On each side of an air gripper a finger joins two swinging arms and carries the customer's jaw, with up to 1.02 N m about the pivot. Taken from the pivot axis and mid-length, the arms are 21 mm wide, reach from 15.5 to 22.5 mm along the axis on both sides, and offer seats 19 mm up, each with a central tongue 5.94 wide and 1 high and two M3 threads 10.5 mm apart, 19 mm from mid-length. The jaw needs two M5 threads 16 mm apart, 6 mm from the tip, and the tip must lie within 43 mm of the pivot; the opposite finger mirrors this one across a plane 12 mm away, and the two must meet at 3.4 degrees of inward lean to end the stroke. Chips and coolant are usual, and 3,000 are made a year.

The meeting angle sets the section. With a plate 21 mm wide and 6 thick, the inner top edge lies 10.5 mm across and 25 up; leaning 3.4 degrees it reaches 10.5 cos 3.4° + 25 sin 3.4° = 11.96 mm, just at the middle plane.

The plate is 45 mm long and covers both arms. A 6 mm groove, 1.2 deep, fits the tongues sideways but clears their tops, so the plate rests on the seats. The M3 heads are sunk in 6 mm counterbores.

The jaw bolts to a tab 6 thick and 12 high at the outer edge, with its tip 37 mm from the pivot. The tab is 30 mm long, which leaves 1 mm to the counterbores.

It is milled from C45 bar, tapped, hardened and tempered for the threads and the steel-on-steel stop, then blackened.

The part in OpenSCAD (millimetres):

```openscad
// Finger, upright: z = 0 lies on the arms' seats, 19 above the pivot axis; Y runs along that axis from mid-length, and +X points away from the opposite finger.

$fn = 96;
eps = 0.01;

SINK = 5.8;  // countersink at a thread's mouth
BREAK = 0.2;
JAW_Y = 45;
ARM_W = 21;
ARM_T = 7;
TONGUE_W = 6;
GROOVE_DEPTH = 1.2;
SCREW_X = ARM_W / 4;
SCREW_Y = (JAW_Y - ARM_T) / 2;
SCREW_CLEAR = 3.4;
COUNTERBORE_D = 6;
COUNTERBORE_DEPTH = 3.6;
FINGER_T = 6;
TAB_T = 6;
TAB_Y = 30;
TAB_H = 12;
TAB_M = 5;
TAB_HOLE_Y = 8;
TAB_HOLE_DROP = 6;
FINGER_H = FINGER_T + TAB_H;

// A block standing on z = 0, its top edges chamfered.
module chamfered_block(x, y, h) {
    hull() {
        translate([-x / 2, -y / 2, 0])
            cube([x, y, h - BREAK]);
        translate([-x / 2 + BREAK, -y / 2 + BREAK, 0])
            cube([x - 2 * BREAK, y - 2 * BREAK, h]);
    }
}

// A counterbored screw hole, down from z = 0.
module counterbored() {
    translate([0, 0, -FINGER_T - eps])
        cylinder(d = SCREW_CLEAR, h = FINGER_T + 2 * eps);
    translate([0, 0, -COUNTERBORE_DEPTH])
        cylinder(d = COUNTERBORE_D, h = COUNTERBORE_DEPTH + eps);
}

// A countersunk threaded hole, down from z = 0.
module tapped(size, thread) {
    sink_depth = (SINK - size) / 2;
    translate([0, 0, -thread - eps])
        cylinder(d = size, h = thread + 2 * eps);
    translate([0, 0, -sink_depth])
        cylinder(r1 = size / 2, r2 = SINK / 2 + eps, h = sink_depth + eps);
}

module finger() {
    difference() {
        union() {
            translate([-ARM_W / 2, -JAW_Y / 2, 0])
                cube([ARM_W, JAW_Y, FINGER_T]);
            translate([(ARM_W - TAB_T) / 2, 0, 0])
                chamfered_block(TAB_T, TAB_Y, FINGER_H);
        }
        translate([-TONGUE_W / 2, -JAW_Y / 2 - eps, -eps])
            cube([TONGUE_W, JAW_Y + 2 * eps, GROOVE_DEPTH + eps]);
        for (x = [-SCREW_X, SCREW_X], y = [-SCREW_Y, SCREW_Y])
            translate([x, y, FINGER_T])
                counterbored();
        // Two M5 threads take the user's jaw
        for (s = [-1, 1])
            translate([ARM_W / 2, s * TAB_HOLE_Y, FINGER_H - TAB_HOLE_DROP])
                rotate([0, 90, 0])
                    tapped(TAB_M, TAB_T);
    }
}

finger();
```
